The lower thigh housing of an exoskeleton's left leg is open toward the wearer. It needs a cover against dust and fingers. Positions are from the knee axis, x rearward and y up.

- The housing's rim is 60 mm in radius round the axis and 120 mm wide up to y = 250. Its rear edge is notched through (60, 72), (37, 60) and (37, 0).
- M3 threads: (±52, 241), (±52, 92), (±38, -38).
- A sensor board with plugs, 58 mm across on the axis, stands 4.4 mm above the rim. Wires run up from it, within 21 mm of the middle, and dip below the rim at about y = 60.
- Two 10 mm metal posts at (±35, 92), 3 mm high, carry a leg cuff. The cuff's foot lies on them, within x = ±44 and y = 83 to 130. The cover must take none of the cuff's load.
- Clothing rubs along it. 50 a year.

At 50 a year a mould doesn't pay, so the cover is printed in PA12 powder, which allows the raised part without extra cost.

Most of it is a 3 mm plate that follows the housing's outline. That equals the posts' height, which is not good enough under the cuff's foot: a print's thickness varies by up to 0.3 mm, so the foot could clamp the cover instead of the posts, and its screws would then loosen as the PA12 creeps. So the outer face is sunk by 0.5 mm there, over x = ±45 and y = 82 to 131. That leaves 2.5 mm of plate, and at least 0.2 mm of air under the foot. The posts pass through 10.8 mm holes.

Only where the electronics stand up does the cover bulge, by 5 mm. A round bulge of 98 mm with a neck up to y = 79 covers the board and its wires. Its skin is 2 mm, which gives 6 mm of room inside and leaves 1.6 mm over the plugs. The edges are rounded for clothing.

Low ribs, 2 mm wide and 2.5 mm high, stiffen the long flat part. The six screws are countersunk. Their holes are 3.6 mm, on the coarse side, but countersunk heads centre themselves, so that play doesn't help when the print varies in length. At about 0.3 % it varies by 0.45 mm over the 149 mm from the screws at y = 92 to the top ones, and by 0.4 mm to the lowest ones. In round countersinks, the heads there could ride up on their cones and stand proud. So these four holes and their countersinks are slots, longer by 0.8 mm each way along y; the two screws at y = 92 locate the cover.

The part in CadQuery (millimetres):

```python
"""Inner cover left. Closes the lower thigh housing; the bulge clears the sensor board and the wires. z = 0 lies on the housing's rim, and -z points to the wearer."""

import math
import cadquery as cq

SINK = 2.24  # head of an ISO 10642 screw, in diameters
SHELL = 2.5
PRINT_PLAY = 0.4
DRUM = 120
WALL = 3
LOWER_TOP = 250
NOTCH = [(60, 72), (37, 60), (37, 0)]
COVER_T, BULGE_D, BULGE_H, NECK = 3, 98, 5, (48, 79)
COVER_SCREWS = [(s * x, y) for x, y in ((52, 241), (52, 92), (38, -38)) for s in (-1, 1)]
COVER_HOLE = 3.6  # ISO 273 coarse
COVER_SLOT = 0.8  # the end holes are so much longer each way, as a print varies in length
DRIVER_AT = 155
BASE_SCREWS = [(-35, 92), (35, 92)]
FOOT_AREA, FOOT_SUNK = (-45, 45, 82, 131), 0.5  # under the cuff's foot, which must stand on the posts alone


def both_sides(points):
    return [*points, *[(-x, y) for x, y in reversed(points)]]


def countersink(body, points):
    """Countersunk holes from the cover's lower face."""
    underside = cq.Workplane(cq.Plane((0, 0, -COVER_T), (1, 0, 0), (0, 0, -1)))
    return (
        body.copyWorkplane(underside)
        .pushPoints([(x, -y) for x, y in points])  # this plane's y axis points to -y
        .cskHole(COVER_HOLE, SINK * 3, 90)
    )


def lower_outline(start, end):
    r = DRUM / 2
    notch_x = NOTCH[1][0]
    return (
        cq.Workplane("XY", origin=(0, 0, start))
        .moveTo(-r, 0)
        .lineTo(-r, LOWER_TOP)
        .lineTo(r, LOWER_TOP)
        .lineTo(*NOTCH[0])
        .lineTo(*NOTCH[1])
        .lineTo(notch_x, math.sqrt(r**2 - notch_x**2))
        .threePointArc((0, -r), (-r, 0))
        .close()
        .extrude(end - start)
        .edges("|Z").edges(">>X[1]").fillet(10)  # both inner corners of the notch
        .edges("|Z").edges(">X or >Y").fillet(7.5)
    )


def keyhole(inset, start, end):
    r = BULGE_D / 2 - inset
    x, top = NECK[0] / 2 - inset, NECK[1] - inset
    y = math.sqrt(r**2 - x**2)
    return (
        cq.Workplane("XY", origin=(0, 0, start))
        .moveTo(x, y)
        .lineTo(x, top)
        .lineTo(-x, top)
        .lineTo(-x, y)
        .threePointArc((0, -r), (x, y))
        .close()
        .extrude(end - start)
        .edges("|Z").edges("<Y").fillet(4 + inset)
        .edges("|Z").edges(">Y").fillet(7 - inset)
    )


cover = lower_outline(-COVER_T, 0).faces("<Z").edges().fillet(2)
bulge = keyhole(0, -COVER_T - BULGE_H, -COVER_T).faces("<Z").edges().fillet(2.5)
cover = cover.union(bulge).cut(keyhole(SHELL, 2 - COVER_T - BULGE_H, 0))

# ribs
rib_plane = cq.Workplane("XY", origin=(0, DRIVER_AT + 12, 0))
long_ribs = rib_plane.rarray(50, 1, 2, 1).rect(2, 125).extrude(2.5)
cross_ribs = rib_plane.rarray(1, 40, 1, 3).rect(DRUM - 4 * WALL, 2).extrude(2.5)
cover = cover.union(long_ribs.union(cross_ribs))

x0, x1, y0, y1 = FOOT_AREA
cover = cover.cut(
    cq.Workplane("XY", origin=((x0 + x1) / 2, (y0 + y1) / 2, -COVER_T))
    .rect(x1 - x0, y1 - y0)
    .extrude(FOOT_SUNK)
)

cover = countersink(cover, COVER_SCREWS[2:4])  # these two locate the cover
head_r, hole_r = SINK * 3 / 2, COVER_HOLE / 2
for x, y in COVER_SCREWS[:2] + COVER_SCREWS[4:]:  # countersunk slots: two round ends, and the straight part between them
    for end_y in (y - COVER_SLOT, y + COVER_SLOT):
        cover = countersink(cover, [(x, end_y)])
    cover = cover.cut(
        cq.Workplane("XZ", origin=(x, y, 0))
        .polyline(both_sides([(head_r, -COVER_T), (hole_r, head_r - hole_r - COVER_T), (hole_r, 0)]))
        .close()
        .extrude(COVER_SLOT, both=True)
    )

cover = cover.copyWorkplane(cq.Workplane("XY")).pushPoints(BASE_SCREWS).hole(10 + 2 * PRINT_PLAY)

result = cover
```
